Subject: closing the water jacket from below

The cast iron body of our vacuum pump has a cooling jacket, and the foundry clears its core sand through an opening in the underside. Please design the part that shuts this opening for good.

All sizes are from the centre of the milled face round the opening. The face is 416 × 150 mm, the opening 368 × 102 mm. Twelve M8 threads stand in two rows 126 mm apart, six to a row at 78.4 mm pitch. A rubber gasket as large as the face, 2 mm thick, is to be squeezed to 1.5 mm.

Cooling water presses from inside with up to 3 bar, which makes 0.3 × 368 × 102 = 11.3 kN. The outside meets damp air and oil drips. There is 35 mm of free height below the face, and the pump's feet leave 160 mm of width at the ends. We build 500 pumps a year, with one such opening each.

This is a flat lid under water pressure, so its thickness is the real choice.

Each millimetre of length carries 0.3 × 102 = 31 N, half of it to each row of screws. The bending moment at the middle is 15.3 × (63 − 25.5) = 574 N·mm per mm of length. In a 10 mm plate that gives 6 × 574 / 10² = 34 MPa. A 3 mm plate would reach 380 MPa and yield.

Stiffness also counts at the short ends. The corner screws there are 126 mm apart with none between them, and the plate alone must keep the gasket squeezed.

Mild steel plate does this without ribs or a casting pattern. The laser cuts the outline, 416 × 150 mm like the milled face, and twelve 9 mm holes for M8 screws. Both sides stay flat, so nothing needs milling. Paint protects the steel from water and damp air.

The part in CadQuery (millimetres):

```python
"""Bottom plate."""

import cadquery as cq

JACKET_RIM = 24
JACKET_PLATE_T = 10
BOTTOM_L = 416
BOTTOM_W = 150
CLEARANCE = {5: 5.5, 6: 6.6, 8: 9, 10: 11}


def two_rows(length, width, count):
    """Screw places along both long edges of a jacket plate."""
    return [((k / (count - 1) - 0.5) * (length - JACKET_RIM), s * (width - JACKET_RIM) / 2) for k in range(count) for s in (-1, 1)]


BOTTOM_SCREWS = two_rows(BOTTOM_L, BOTTOM_W, 6)


def cover_plate(length, width, thickness, corner, hole_d, holes):
    return (
        cq.Workplane("XY")
        .rect(length, width)
        .extrude(thickness)
        .edges("|Z")
        .fillet(corner)
        .faces(">Z")
        .workplane(origin=(0, 0, thickness))
        .pushPoints(holes)
        .hole(hole_d)
    )


length = BOTTOM_L
width = BOTTOM_W
screws = BOTTOM_SCREWS

result = cover_plate(length, width, JACKET_PLATE_T, 8, CLEARANCE[8], screws)
```
